- Carries an inductive limit switch on a robot's turret and guards its front from knocks.
- Datum: the midpoint between two M4 threads, 16 mm apart in x, 14 mm deep in an iron ledge.
- The switch measures 30 mm in x, 32 across and 44 high. Two M4 × 60 screws pass down through it; its body is centred on them in x.
- Its underside must stand 6 mm above the ledge, so that the passing arm covers the right part of its coil.
- It senses sideways: the sensing face is 24 mm from the screws' line, and nothing may stand in front of it.
- On the other side a casting wall rises 11 mm from that line.
- Knocks come from −x.
- Quantity: 120 a year.

The bracket has to be a spacer and a guard in one, held by the switch's own screws. An L-shaped profile cut from 12 mm C45 plate does both without a bend or a weld, though it guards only part of the switch's front.

The foot is 6 mm high, which sets the switch at its height. Two 4.5 mm holes are drilled through it, 16 mm apart. The 12 mm plate leaves 3.75 mm of steel on each side of a hole, and its flank clears the casting wall by 5 mm.

The upright is 16 mm thick and stands 1 mm ahead of the switch body. It rises to 59 mm: the switch ends at 50 and the screw heads at 54, so a knock in line with the upright meets steel first. Its top steps forward by 16 mm.

Being only 12 mm wide, the bracket stays 18 mm behind the sensing face. For the same reason it guards the switch only in part: of the 32 mm across its front, 18 mm on the sensing side and 2 mm on the wall's side stand bare, and a knock there hits the switch itself. A plate 32 mm thick is no cure, because past the end of its range the arm's stop lug comes down ahead of the switch, 16 mm from the screws' line. Full cover needs a separate guard that stays clear of that lug. The bracket is blackened against rust.

CAD program (FreeCAD, mm):

```python
"""Switch bracket, drawn on its side: y points up from the ledge and z across it, toward the casting wall. The midpoint between the two threads lies at (0, 0, 6)."""

import FreeCAD as App
import Part
from FreeCAD import Vector

CLEARANCE = 4.5  # ISO 273, medium

LIMIT_SCREWS = [-8, 8]

LIMIT_PLATE = 12
LIMIT_FOOT = 6
LIMIT_BRACKET = [(-32, 0), (17, 0), (17, LIMIT_FOOT), (-16, LIMIT_FOOT), (-16, 59), (-48, 59, 1), (-48, 52, 1), (-32, 44, 2)]


def cut_plate(edge, thickness):
    """A flat piece through corners (u, v), or (u, v, radius) where they are round."""
    points = [Vector(p[0], p[1], 0) for p in edge]
    plate = Part.Face(Part.makePolygon(points + points[:1])).extrude(Vector(0, 0, thickness))
    for u, v, radius in (p for p in edge if len(p) > 2):
        middle = Vector(u, v, thickness / 2)
        corner = [e for e in plate.Edges if e.CenterOfMass.distanceToPoint(middle) < 1e-4]
        plate = plate.makeFillet(radius, corner)
    return plate


def switch_bracket_blank():
    return cut_plate(LIMIT_BRACKET, LIMIT_PLATE)


form = switch_bracket_blank()

# screw holes, through the foot
cuts = [
    Part.makeCylinder(CLEARANCE / 2, LIMIT_FOOT + 2, Vector(x, -1, LIMIT_PLATE / 2), Vector(0, 1, 0))
    for x in LIMIT_SCREWS
]

result = form.cut(cuts)
Part.show(result)
```
